This is the tilting head of a bench welding positioner, 600 a year, which carries the table's spindle and its drive in grease, amid spatter and dust. From the point where the tilt axis (y) crosses the spindle (z), it takes: the spindle's lower bearing, 52 × 15 mm, from z = −28; a 94.5 mm worm wheel at z = 0; a bearing cap at z = 41, with a 99.95 mm spigot and M5 screws on 114 mm; the worm along y at x = 57.5, in 32 × 10 mm bearings from y = −55 and 29; a countershaft's 16 × 5 mm bearing from y = 41 at x = 47.4, z = −37.15; the motor's flange at y = 32, x = 57.5, z = −81, with a 22 mm pilot; and 25 mm trunnions at y = −81 and 82. Upright, 40 kg at z = 220 and the head's own weight give 92 N·m about y, which a clamp holds at the near trunnion; 94 mm is free to each side.

Five axes must keep their distances, so one casting holds them all. At 600 a year a sand pattern pays where a die would not. The mould parts at z = 0, the plane of the tilt and worm axes, with 1.5° of draft both ways; two cores form the wheel's room and the spur gears' room. The side of the motor's lug leans 1.5° too, from x = 21.5 at the gear case's underside to x = 21.9 at its foot: cut square, it would stand upright for 16 mm and drag on the sand as the pattern is drawn.

Spindle, worm, motor and trunnion seats are machined from three sides, each with a 0.6 mm lead-in. A cored wall may shift, so the wheel's room is milled to 99 mm, which leaves 2.25 mm round the wheel. The drum is 130 mm across, so its wall has metal for the cap's M5 threads at 57 mm radius.

The floor under the spindle stays closed, 6 mm thick at its thinnest, and keeps the grease in. Each room has an M6 filling hole underneath. The trunnions sit 22 mm deep in bosses, and six M6 threads round the near one take the tilt clamp's torque.

The part in build123d (millimetres):

```python
"""Gear housing. Bearings, cap, covers, motor and near trunnion slide into their seats; the far trunnion, the dowels and the seal are pressed."""

import functools
from math import acos, atan2, cos, degrees, dist, radians, sin, sqrt, tan
from build123d import *

PITCH = {3: 0.5, 4: 0.7, 5: 0.8, 6: 1, 8: 1.25, 10: 1.5, 12: 1.75}
TAP_DRILL = {3: 2.5, 4: 3.3, 5: 4.2, 6: 5, 8: 6.8, 10: 8.5, 12: 10.2}
BEARING = {6205: (25, 52, 15, 33.6), 6201: (12, 32, 10, 18.4), 688: (8, 16, 5, 10.6)}  # bore, outside, width, inner ring
DRAFT = 1.5
LEAD_IN, SEAT_PLAY = 0.6, 0.01  # every seat of the head is chamfered, and those of bearings are bored H7
SLOPE = tan(radians(DRAFT))
SECTOR_TAP = (6, 13.5)
MOTOR_TAP = (5, 8.5)
PAD_TAP = (5, 8)
EARTH_TAP = (4, 9)
CAP_TAP = (5, 11)
COVER_TAP = (4, 8.6)
TRUNNION_D = 25
TRUNNION_GRIP = 22
SECTOR_Y = 87
TRUNNION_FLANGE = (54, 6)
TRUNNION_PIN = (6, 14)
PIN_DEPTH = 8.5
SECTOR_PCD = 42
DRUM_R, DRUM_TOP, DRUM_BOTTOM, DRUM_EDGE_R = 65, 41, -36, 8
ROOM_R = 49
MOUTH_R = 50
MOUTH_DEPTH = 10
ROOM_FLOOR = -29
LOWER_BEARING_Z = -28
NEAR_BOSS_R, NEAR_BOSS_Y, FAR_BOSS_R = 27, SECTOR_Y - TRUNNION_FLANGE[1], 22
WORM_X, TUBE_R, TUBE_Y = 57.5, 26, -60
PAD_X, PAD_Y, PAD_TOP, PAD_HOLES, PAD_HOLE_Z = 70, (-20, 30), 38, (-10, 20), 29
CASE_X, CASE_Z, CASE_BACK, CASE_FACE, CASE_FLANGE, EAR_Z, EAR_Y = (-1, 92), (-101, 36), 27, 82, 68, -117, 45
MOTOR_Z = -81
MOTOR_FACE = 32
MOTOR_STEP_Z = -43
MOTOR_SQUARE = 66
MOTOR_PITCH = 54
MOTOR_PILOT = 22
CASE_FLOOR = 46
CASE_SCREWS = [(84, 28), (26, 28), (9, -93), (82, -93)]
INNER_RING_ROOM, SPINDLE_RING_ROOM, WORM_WAY, WORM_ROOM_R = 12, 42, 20, 18
WHEEL_WAY, WHEEL_WAY_DEPTH = 99, 51  # the cored wall is milled where the worm wheel passes and runs
CASE_DOWELS, DOWEL_DEPTH = [(71, 32), (17, -96)], 7
GREASE_HOLES, GREASE_WALL = [(18, -37, DRUM_BOTTOM), (46, 64, CASE_Z[0])], 7  # M6, plugged, under the worm wheel and the spur gears
CAP_PCD = 114
WORM_COVER_PCD = 42
BEARING_FLOAT = 0.4
STOCK, CAST_FILLET = 2.5, 3
WORM_BEARING_Y = (-55, 29)
WORM_SEAL = (12, 22, 5)
MODULE = 1
PINION_TEETH = 18
FIRST_TEETH = 72
COUNTER_TEETH = 22
SECOND_TEETH = 55
FIRST_SPAN, SECOND_SPAN = MODULE * (PINION_TEETH + FIRST_TEETH) / 2, MODULE * (COUNTER_TEETH + SECOND_TEETH) / 2
COUNTER_Z = (SECOND_SPAN**2 - FIRST_SPAN**2 + MOTOR_Z**2) / (2 * MOTOR_Z)
COUNTER_X = WORM_X - sqrt(SECOND_SPAN**2 - COUNTER_Z**2)
CASE_ROOM = [(WORM_X, 0, 30.5), (COUNTER_X, COUNTER_Z, 39), (29, -72, 22), (63, -72, 22)]


def polar(r, angle, centre=(0, 0)):
    return centre[0] + r * cos(radians(angle)), centre[1] + r * sin(radians(angle))


def circle_of(pcd, count, first=0, centre=(0, 0)):
    return [polar(pcd / 2, first + k * 360 / count, centre) for k in range(count)]


def facing(point, way):
    """The place of something that sits at a point with its z along a direction."""
    return Location(Plane(origin=point, z_dir=way))


def rounded(corners):
    """A polygon through (x, y) or (x, y, corner radius), counter-clockwise."""
    with BuildSketch() as sketch:
        Polygon(*[c[:2] for c in corners], align=None)
        for corner in corners:
            if len(corner) > 2:
                fillet(sketch.vertices().sort_by_distance((*corner[:2], 0))[0], corner[2])
    return sketch.sketch


def disc(r, centre=(0, 0)):
    with BuildSketch() as sketch:
        with Locations(centre):
            Circle(r)
    return sketch.sketch


def belt(circles, grow=0):
    """The outline of a belt round circles (x, y, radius), counter-clockwise."""
    pairs = list(zip(circles, circles[1:] + circles[:1]))
    normals = [degrees(atan2(b[1] - a[1], b[0] - a[0]) - acos((a[2] - b[2]) / dist(a[:2], b[:2]))) for a, b in pairs]
    with BuildSketch() as sketch:
        with BuildLine():
            for (a, b), come, leave in zip(pairs, normals[-1:] + normals, normals):
                CenterArc(a[:2], a[2] + grow, come, (leave - come) % 360)
                ends = polar(a[2] + grow, leave, a), polar(b[2] + grow, leave, b)
                if dist(*ends) > 0.001:
                    Line(*ends)
        make_face()
    return sketch.sketch


def drill_depth(d, depth):
    return depth + 2.5 * PITCH[d]


@functools.cache
def tapped(d, depth):
    """Cutter for a blind tapped hole, going down from z = 0."""
    core, bottom = TAP_DRILL[d] / 2, -drill_depth(d, depth)
    with BuildPart() as cutter:
        revolve(Plane.XZ * rounded([(0, 0), (0, bottom - core * tan(radians(20))), (core, bottom), (core, -depth), (d / 2, -depth), (d / 2, 0)]), Axis.Z)
    return cutter.part


@functools.cache
def sunk(d, length, head_d=0, head_depth=0, cone=False):
    """Cutter for a hole going down from z = 0, with a counterbore or a 90 degree countersink."""
    neck = head_depth + cone * (head_d - d) / 2
    mouth = [(d / 2, -neck), *[(head_d / 2, -head_depth)] * bool(head_depth), (head_d / 2, 0)] if head_d else [(d / 2, 0)]
    with BuildPart() as cutter:
        revolve(Plane.XZ * rounded([(0, 0), (0, -length), (d / 2, -length), *mouth]), Axis.Z)
    return cutter.part


def lead_in(d):
    """Cutter for the chamfer at the mouth of a seat."""
    return sunk(d, LEAD_IN + 0.1, d + 2 * LEAD_IN, cone=True)


SECTOR_SCREWS, PIN_AT = circle_of(SECTOR_PCD, 6), polar(SECTOR_PCD / 2, 90)


def across(outline, y0, y1):
    """An outline in x and z, drawn out from y0 to y1; its ends have draft from the parting at z = 0."""
    far = 130
    ends = [(y0, 0), (y0 + far * SLOPE, -far), (y1 - far * SLOPE, -far), (y1, 0), (y1 - far * SLOPE, far), (y0 + far * SLOPE, far)]
    with BuildPart() as body:
        extrude(Plane.XZ.offset(-y1) * outline, amount=y1 - y0, dir=(0, -1, 0))
        extrude(Plane.YZ * rounded(ends), amount=far, both=True, mode=Mode.INTERSECT)
    return body.part


def case_outline(top_r, bottom_r, bottom=CASE_Z[0]):
    (left, right), top = CASE_X, CASE_Z[1]
    return rounded([(left, 0), (left - bottom * SLOPE, bottom, bottom_r), (right + bottom * SLOPE, bottom, bottom_r), (right, 0),
                    (right - top * SLOPE, top, top_r), (left + top / 2, top, 7)])


@functools.cache
def housing_body():
    """The outside of the casting, with its machining stock."""
    top, face = DRUM_TOP + STOCK, CASE_FACE + 2 * STOCK
    drum = [(0, DRUM_BOTTOM), (DRUM_R + DRUM_BOTTOM * SLOPE, DRUM_BOTTOM, DRUM_EDGE_R), (DRUM_R, 0), (DRUM_R - top * SLOPE, top), (0, top)]
    ear = [(CASE_BACK, MOTOR_STEP_Z), (CASE_BACK, EAR_Z), (EAR_Y, EAR_Z), (CASE_FLANGE + 3, MOTOR_Z + 8), (CASE_FLANGE + 3, MOTOR_STEP_Z)]
    side, far = WORM_X - MOTOR_SQUARE / 2 - 3 + CASE_Z[0] * SLOPE, 2 * MOTOR_SQUARE  # the lug's side, carried up to the parting
    lug = [(side, 0), (side - 2 * EAR_Z * SLOPE, 2 * EAR_Z), (far, 2 * EAR_Z), (far, 0)]
    with BuildPart() as wing:
        add(across(case_outline(7, 7, EAR_Z), CASE_BACK, face))
        extrude(Plane.YZ * rounded(ear), amount=far, mode=Mode.INTERSECT)
        extrude(Plane.XZ * rounded(lug), amount=far, both=True, mode=Mode.INTERSECT)  # gives the lug's side its draft
    with BuildPart() as body:
        revolve(Plane.XZ * rounded(drum), Axis.Z)
        add(across(disc(FAR_BOSS_R), 0, face))
        fillet(body.edges(Select.NEW), CAST_FILLET)
        add([across(belt([(WORM_X, 0, TUBE_R), (NEAR_BOSS_R / 2, 0, TUBE_R)]), TUBE_Y - STOCK, CASE_FLOOR), across(disc(NEAR_BOSS_R + 1), -NEAR_BOSS_Y - STOCK, 0)])
        fillet([e for e in body.edges(Select.NEW) if e.center().Y < -ROOM_R - 9 or e.center().Y < 0 < e.center().Z], CAST_FILLET)
        add([across(case_outline(34, 26), CASE_BACK, face), across(case_outline(7, 7), CASE_FLANGE, face), wing.part])
        extrude(rounded([(ROOM_R, PAD_Y[0]), (PAD_X, PAD_Y[0], 4), (PAD_X, PAD_Y[1], 4), (ROOM_R, PAD_Y[1])]), amount=PAD_TOP, taper=DRAFT)
    return body.part


@functools.cache
def housing_rooms():
    """The two cored rooms: for the worm and wheel, and for the spur gears."""
    seat, boss = LOWER_BEARING_Z + BEARING[6205][2], BEARING[6205][1] / 2 + 7
    section = [(0, seat + STOCK), (boss, seat + STOCK, 2), (boss, ROOM_FLOOR, 4), (ROOM_R - 2, ROOM_FLOOR, 4), (ROOM_R - 1, DRUM_TOP - MOUTH_DEPTH), (ROOM_R - 1, DRUM_TOP + 8), (0, DRUM_TOP + 8)]
    start, end = WORM_BEARING_Y[0] + 13, WORM_BEARING_Y[1] - 1  # the cone at the tunnel's end leads the inner bearing into its seat
    tunnel = [(0, start), (WORM_ROOM_R, start), (WORM_ROOM_R, end - 6), (WORM_ROOM_R - 4, end), (0, end)]
    with BuildPart() as drum:
        revolve(Plane.XZ * rounded(section), Axis.Z)
        revolve(Pos(WORM_X, 0) * rounded(tunnel), Axis((WORM_X, 0, 0), (0, 1, 0)))
    with BuildPart() as case:
        extrude(Plane.XZ.offset(-CASE_FLOOR) * belt(CASE_ROOM), amount=-(CASE_FACE + 3 * STOCK - CASE_FLOOR))
        fillet(case.faces().sort_by(Axis.Y)[0].edges(), 3)
        Cylinder(ROOM_R + 5, 2 * -DRUM_BOTTOM, mode=Mode.SUBTRACT)
    return drum.part, case.part


MOTOR_SCREWS = [(WORM_X + i * MOTOR_PITCH / 2, MOTOR_Z + j * MOTOR_PITCH / 2) for i in (-1, 1) for j in (-1, 1)]
WORM_COVER_SCREWS = circle_of(WORM_COVER_PCD, 3, 0, (WORM_X, 0))
HEAD_EARTH = (CASE_X[1] + MOTOR_Z * SLOPE, (MOTOR_FACE + CASE_FLOOR) / 2, MOTOR_Z), (cos(radians(DRAFT)), 0, -sin(radians(DRAFT)))
CAP_SCREWS = circle_of(CAP_PCD, 4, 45)


def near_face(y, *places):
    return [facing((x, y, z), (0, -1, 0)) for x, z in places]


def far_face(y, *places):
    return [facing((x, y, z), (0, 1, 0)) for x, z in places]


SEAT = {name: size[1] + SEAT_PLAY for name, size in BEARING.items()}
LOWER_SEAT = LOWER_BEARING_Z + BEARING[6205][2]

worm_end = WORM_BEARING_Y[1] + BEARING[6201][2]
with BuildPart() as housing:
    add(housing_body())
    add(list(housing_rooms()), mode=Mode.SUBTRACT)
    # faces: drum, gear case, trunnion boss, worm tube and motor seat
    for centre, size in (((0, 0, DRUM_TOP + 10), (200, 200, 20)), ((0, CASE_FACE + 10, 0), (300, 20, 300)), ((0, -NEAR_BOSS_Y - 10, 0), (100, 20, 100)),
                         ((WORM_X, MOTOR_FACE - 10, MOTOR_STEP_Z - 50), (200, 20, 100))):
        with Locations(centre):
            Box(*size, mode=Mode.SUBTRACT)
    extrude(Plane.XZ.offset(-TUBE_Y) * disc(TUBE_R + 1, (WORM_X, 0)), amount=2 * STOCK, mode=Mode.SUBTRACT)
    # spindle seats
    with Locations((0, 0, DRUM_TOP)):
        add([sunk(WHEEL_WAY, WHEEL_WAY_DEPTH, 2 * MOUTH_R, MOUTH_DEPTH), lead_in(2 * MOUTH_R)], mode=Mode.SUBTRACT)
    with Locations((0, 0, 0)):
        add(sunk(2 * (BEARING[6205][1] / 2 + 8), -LOWER_BEARING_Z - BEARING[6205][2]), mode=Mode.SUBTRACT)
        add(sunk(SPINDLE_RING_ROOM, 2 - LOWER_BEARING_Z, SEAT[6205], BEARING_FLOAT - LOWER_BEARING_Z), mode=Mode.SUBTRACT)
    with Locations((0, 0, LOWER_SEAT)):
        add(lead_in(SEAT[6205]), mode=Mode.SUBTRACT)
    with Locations(*[(*p, DRUM_TOP) for p in CAP_SCREWS]):
        add(tapped(*CAP_TAP), mode=Mode.SUBTRACT)
    # worm, countershaft and motor seats
    with Locations(*near_face(TUBE_Y, (WORM_X, 0))):
        add([sunk(WORM_WAY, CASE_FLOOR - TUBE_Y, SEAT[6201], worm_end - TUBE_Y), lead_in(SEAT[6201])], mode=Mode.SUBTRACT)
    with Locations(*far_face(CASE_FLOOR, (WORM_X, 0))):
        add([sunk(*WORM_SEAL[1:]), lead_in(WORM_SEAL[1])], mode=Mode.SUBTRACT)
    with Locations(*far_face(CASE_FLOOR, (COUNTER_X, COUNTER_Z))):
        add([sunk(INNER_RING_ROOM, BEARING[688][2] + 1, SEAT[688], BEARING[688][2]), lead_in(SEAT[688])], mode=Mode.SUBTRACT)
    with Locations(*far_face(CASE_FLOOR + 3, (WORM_X, MOTOR_Z))):
        add(sunk(MOTOR_PILOT, 20), mode=Mode.SUBTRACT)
    with Locations(*near_face(MOTOR_FACE, (WORM_X, MOTOR_Z))):
        add(lead_in(MOTOR_PILOT), mode=Mode.SUBTRACT)
    with Locations(*near_face(MOTOR_FACE, *MOTOR_SCREWS)):
        add(tapped(*MOTOR_TAP), mode=Mode.SUBTRACT)
    with Locations(*near_face(TUBE_Y, *WORM_COVER_SCREWS), *far_face(CASE_FACE, *CASE_SCREWS)):
        add(tapped(*COVER_TAP), mode=Mode.SUBTRACT)
    with Locations(*far_face(CASE_FACE, *CASE_DOWELS)):
        add(sunk(3.8, DOWEL_DEPTH + 0.6, 4, DOWEL_DEPTH), mode=Mode.SUBTRACT)
    # trunnion seats
    with Locations(*near_face(-NEAR_BOSS_Y, (0, 0)), *far_face(CASE_FACE, (0, 0))):
        add([sunk(TRUNNION_D - 0.4, TRUNNION_GRIP + 1.5, TRUNNION_D, TRUNNION_GRIP + 1), lead_in(TRUNNION_D)], mode=Mode.SUBTRACT)
    with Locations(*near_face(-NEAR_BOSS_Y, *SECTOR_SCREWS)):
        add(tapped(*SECTOR_TAP), mode=Mode.SUBTRACT)
    with Locations(*near_face(-NEAR_BOSS_Y, PIN_AT)):
        add(sunk(TRUNNION_PIN[0] - 0.2, PIN_DEPTH + 0.6, TRUNNION_PIN[0], PIN_DEPTH), mode=Mode.SUBTRACT)
    with Locations(*[facing(p, (0, 0, -1)) for p in GREASE_HOLES]):
        add(sunk(6, GREASE_WALL + 2), mode=Mode.SUBTRACT)
    with Locations(facing(*HEAD_EARTH)):  # earth screw
        add(tapped(*EARTH_TAP), mode=Mode.SUBTRACT)
    with Locations(*[facing((PAD_X, y, PAD_HOLE_Z), (1, 0, 0)) for y in PAD_HOLES]):  # spare mounting holes
        add(tapped(*PAD_TAP), mode=Mode.SUBTRACT)

result = housing.part
```
